The lab removes this cover to replace a wetted filter in a handheld instrument. The datum is a sensor's air port, where the sensor lies on its bed. The cover carries a 3.5 × 1.5 mm O-ring that seals to the sensor there and a porous plug 2.2 mm across and 2 mm long, and leads air to a second such ring, in a 5.9 mm bore 22 mm toward the hand and 3.7 mm below the bed. It slides in from the nose, 18.5 mm away, along a channel 11.3 mm wide (8 mm beyond 12.1 mm toward the hand), with side grooves 13.3 mm across between 1 and 2.45 mm below the bed. The bed ends 14 mm toward the nose and has a 9.3 mm slot from there to 4.7 mm toward the hand. Two catches stand 15.4 to 17 mm toward the hand, 7.4 mm down. Air is at up to 25 kPa of vacuum, with saline and ethanol about. Core pins may be fifteen times their thickness. Make 3,000 a year.

Everything that can get wet should leave with the cover, so ring, filter and air duct are all in it. Polypropylene resists saline and ethanol, and it bends well enough for a latch moulded in one piece.

A land 9 mm wide rises through the slot, level with the bed. Its ring groove is 1.2 mm deep, a 20% squeeze, and 3.65 mm across inside, so the stretched ring stays put when the cover comes off. The filter is pressed into a 2 mm pocket at the centre.

The duct runs 25 mm through a spigot and tapers from 2.3 to 1.86 mm. Its pin is 13.4 times its thinnest diameter, within the limit.

Rails 1.2 mm thick hold the cover in the grooves. The latch tab is 1 mm thick, 1.1 mm at its root, and bends over 9.7 mm; clearing the catches by 0.7 mm strains it 1.5 × 1.1 × 0.7 / 9.7² = 1.2%. At the nose, a ramped lip leads the sensor onto the bed.

The model, in CadQuery:

```python
"""Filter cover. It slides on rails and plugs its spigot into the union, which holds the second ring. Its land, level with the deck (the sensor's bed), carries the face ring in a groove round the filter.

The sensor's air port is at x = 270, y = 0, z = -2.5; x runs toward the nose, z from the bed toward the sensor.
"""

import math
import cadquery as cq

STEP = 250
PORT_END = 284
NOSE = 288.5
SENSOR_STOP = 263
SEAL_X = SENSOR_STOP + 7
DECK_TOP = -2.5
DECK_T = 1
DUCT_Z = -6.2
SPIGOT_D = 3.5
UNION_X = 248
CORD = 1.5
FILTER = (2.2, 2)
FILTER_Z = DECK_TOP - 0.15
RISER_D = 1.4
FACE_GROOVE = (3.65, 7.3, 0.8 * CORD)  # inside, outside, depth: the ring is stretched 4% and squeezed 20%
COVER_Z, LAND_W, CORED_TO = DECK_TOP - DECK_T - 0.25, 9, 272
COVER_X, COVER_W, RAIL_W, RAIL_T, TAB_W, TAB_Z, TAB_ROOT, CATCH_X = 258, 11, 13, 1.2, 7.6, -10, 262.5, 253
RAIL_END = 281
COVER_BACK = [(COVER_X, -11.1), (268, -10.8), (277, -9.2), (283, -7), (287, -4.9)]


def peg(x, y, d, tip, root, draft=0.7):
    """A drafted round along z: d across at its tip, wider at its root."""
    if not draft:
        return cq.Workplane(origin=(x, y, tip)).circle(d / 2).extrude(root - tip)
    high = abs(root - tip)
    more = high * math.tan(math.radians(draft))
    return cq.Workplane(obj=cq.Solid.makeCone(d / 2, d / 2 + more, high, cq.Vector(x, y, tip), cq.Vector(0, 0, root - tip)))


def rib(x0, x1, y0, y1, tip, root, draft=0.7):
    """A drafted block along z, to these sizes at its tip."""
    long, wide, more = x1 - x0, abs(y1 - y0), abs(root - tip) * math.tan(math.radians(draft))
    return (
        cq.Workplane(origin=((x0 + x1) / 2, (y0 + y1) / 2, tip))
        .rect(long, wide)
        .workplane(offset=root - tip)
        .rect(long + 2 * more, wide + 2 * more)
        .loft(ruled=True)
    )


def turned(*profile):
    """A round about x from (x, diameter) corners."""
    return cq.Workplane("XY").polyline([(x, d / 2) for x, d in profile]).close().revolve(360, (0, 0, 0), (1, 0, 0))


def bore(x0, d0, x1, d1):
    return turned((x0, 0), (x0, d0), (x1, d1), (x1, 0))


def slab(long, wide, thick, r):
    return cq.Workplane("XY").box(long, wide, thick, centered=(True, True, False)).edges("|Z").fillet(r)


tip, lip, last = UNION_X - 3, PORT_END + 0.2, COVER_BACK[-1][0]

plan = cq.Sketch().rect(last - COVER_X, COVER_W).vertices(">X").fillet(3)
cover = (
    cq.Workplane("XZ")
    .spline(COVER_BACK)
    .lineTo(last, COVER_Z)
    .lineTo(COVER_X, COVER_Z)
    .close()
    .extrude(COVER_W, both=True)
    .intersect(cq.Workplane(origin=((COVER_X + last) / 2, 0, COVER_Z)).placeSketch(plan).extrude(-9, taper=1))
)
cover = cover.union(rib(COVER_X + 3.3, RAIL_END, -RAIL_W / 2, RAIL_W / 2, COVER_Z, COVER_Z - RAIL_T, 0))
cover = cover.union(rib(STEP + 0.8, COVER_X + 1, -TAB_W / 2, TAB_W / 2, TAB_Z, TAB_Z - 1, 0))  # the latch tab, lifted by a blade

# the tab runs on between two slits
cover = cover.cut(rib(COVER_X - 0.1, TAB_ROOT, -TAB_W / 2 - 0.4, TAB_W / 2 + 0.4, TAB_Z, 0))
for side in (-1, 1):
    cover = cover.cut(rib(COVER_X - 0.1, TAB_ROOT, side * (TAB_W / 2 - 0.4), side * (TAB_W / 2 + 0.4), TAB_Z, -12))

cover = cover.union(rib(SEAL_X - LAND_W / 2, lip, -LAND_W / 2, LAND_W / 2, DECK_TOP, COVER_Z, 0))
cover = cover.union(
    slab(2 * (last - lip), RAIL_W, 3, 2.5)
    .translate((lip, 0, COVER_Z - RAIL_T))
    .intersect(rib(lip, NOSE, -RAIL_W, RAIL_W, DECK_TOP, -9, 0))
)

# the lip's ramp leads the sensor onto the deck
cover = cover.cut(
    cq.Workplane("XZ")
    .polyline([(lip, DECK_TOP), (last, COVER_Z), (last, DECK_TOP)])
    .close()
    .extrude(RAIL_W, both=True)
)

for y in (TAB_W / 2, -SPIGOT_D / 2 - 0.4):
    cover = cover.union(
        cq.Workplane("XZ", origin=(0, y, 0))
        .polyline([(STEP + 0.8, TAB_Z), (CATCH_X - 0.2, TAB_Z), (CATCH_X - 0.2, TAB_Z + 0.8), (CATCH_X - 0.6, TAB_Z + 0.8)])
        .close()
        .extrude(TAB_W / 2 - SPIGOT_D / 2 - 0.4)
    )

spigot = turned((tip, 0), (tip, SPIGOT_D - 0.4), (tip + 0.6, SPIGOT_D - 0.05), (TAB_ROOT + 1, SPIGOT_D + 0.3), (TAB_ROOT + 1, 0))
cover = cover.union(spigot.translate((0, 0, DUCT_Z)))
cover = cover.cut(
    peg(SEAL_X, 0, FACE_GROOVE[1], DECK_TOP - FACE_GROOVE[2], 0, 0)
    .cut(peg(SEAL_X, 0, FACE_GROOVE[0], FILTER_Z, DUCT_Z, 0))
)
cover = (
    cover.cut(bore(tip, 2.3, SEAL_X, 1.86).translate((0, 0, DUCT_Z)))
    .cut(peg(SEAL_X, 0, FILTER[0] - 0.2, FILTER_Z - FILTER[1], 0, 0))
    .cut(peg(SEAL_X, 0, RISER_D, DUCT_Z, FILTER_Z))
)

# cored beside the duct
for side in (-1, 1):
    core = rib(4.9, 7.6, side * 2.1, side * 4, CORED_TO, TAB_ROOT - 0.1)
    cover = cover.cut(core.rotate((0, 0, 0), (0, 1, 0), 90))

# the stepped scoop in its back
cover = cover.cut(
    rib(TAB_ROOT + 2, 283, -2.5, 2.5, DECK_TOP - 1.8, -12, 3)
    .cut(rib(TAB_ROOT, CORED_TO + 1, -4, 4, DUCT_Z - 2.2, 0, 3))
)

result = cover
```
